A hand lever on a drill stand turns about a screw that also clamps the stand's head. This part goes between them, so that the screw can be tight while the lever stays free.

- Seat in the head: cast bore, 10.15 mm at the floor and 10.57 mm at the mouth, 6 mm deep, flat floor.
- Lever: 4.76 mm thick, hole 10.2 mm, lying against the seat's mouth. It swings 49° and must not come off or sway noticeably.
- Screw: M6 × 50 with a 10 mm head, pulling the part onto the floor with about 4 kN.
- The nut's outer end is 33 mm beyond the seat's floor. The screw must fill the nut but end no more than 35.5 mm beyond the floor.
- Load from the lever: 1.2 kN across the axis.
- Occasional use, dust, little oil. 50,000 a year.

The screw's length sets the sleeve's: 50 − 16.5 = 33.5 mm beyond the floor, just through the nut. So the sleeve is 16.5 mm long.

It is 10 mm outside with a 6.4 mm hole, and the lever turns directly on it. A flange, 16 mm across and 2 mm thick, starts 11 mm from the seated end. With 6 mm in the seat, that leaves a 5 mm gap for the 4.76 mm lever: 0.24 mm of end play, however tight the screw is. The last 3.5 mm, beyond the flange, takes up screw length.

The seat widens toward its mouth, so the sleeve bears only near the floor, and the load acts 8.5 mm out from there: 1,200 × 8.5 = 10,200 Nmm on a section modulus of 82 mm³ is 124 MPa. The screw's 4 kN on 46.4 mm² adds 86 MPa, which makes 210 MPa. Cold-heading steel, C10C, is enough, since cold forming raises its yield point to about 300 MPa. At this volume the sleeve is cold formed with its flange upset, then pierced and zinc plated. The shape has no undercut, and small chamfers lead it into the seat.

The model, in CadQuery:

```python
"""Pivot sleeve. The pivot bolt clamps it on the floor of its seat, z = 0; the lever turns on it, under the flange."""

import cadquery as cq

JOURNAL_D = 10
PIVOT_JOURNAL = 5
BOLT_HOLE = 6.4
SHOULDER_R = 0.3
SLEEVE_FLANGE_D, SLEEVE_FLANGE_T, SLEEVE_NECK = 16, 2, 3.5
SLEEVE_SEAT = 6
SLEEVE_L = SLEEVE_SEAT + PIVOT_JOURNAL + SLEEVE_FLANGE_T + SLEEVE_NECK

flange_z = SLEEVE_SEAT + PIVOT_JOURNAL
flange = (
    cq.Workplane("XY", origin=(0, 0, flange_z))
    .circle(SLEEVE_FLANGE_D / 2)
    .extrude(SLEEVE_FLANGE_T)
)
sleeve = (
    cq.Workplane("XY")
    .circle(JOURNAL_D / 2)
    .extrude(SLEEVE_L)
    .edges("%CIRCLE")
    .chamfer(SHOULDER_R)
    .union(flange)
    .faces(">Z")
    .workplane()
    .hole(BOLT_HOLE)
)

result = sleeve
```
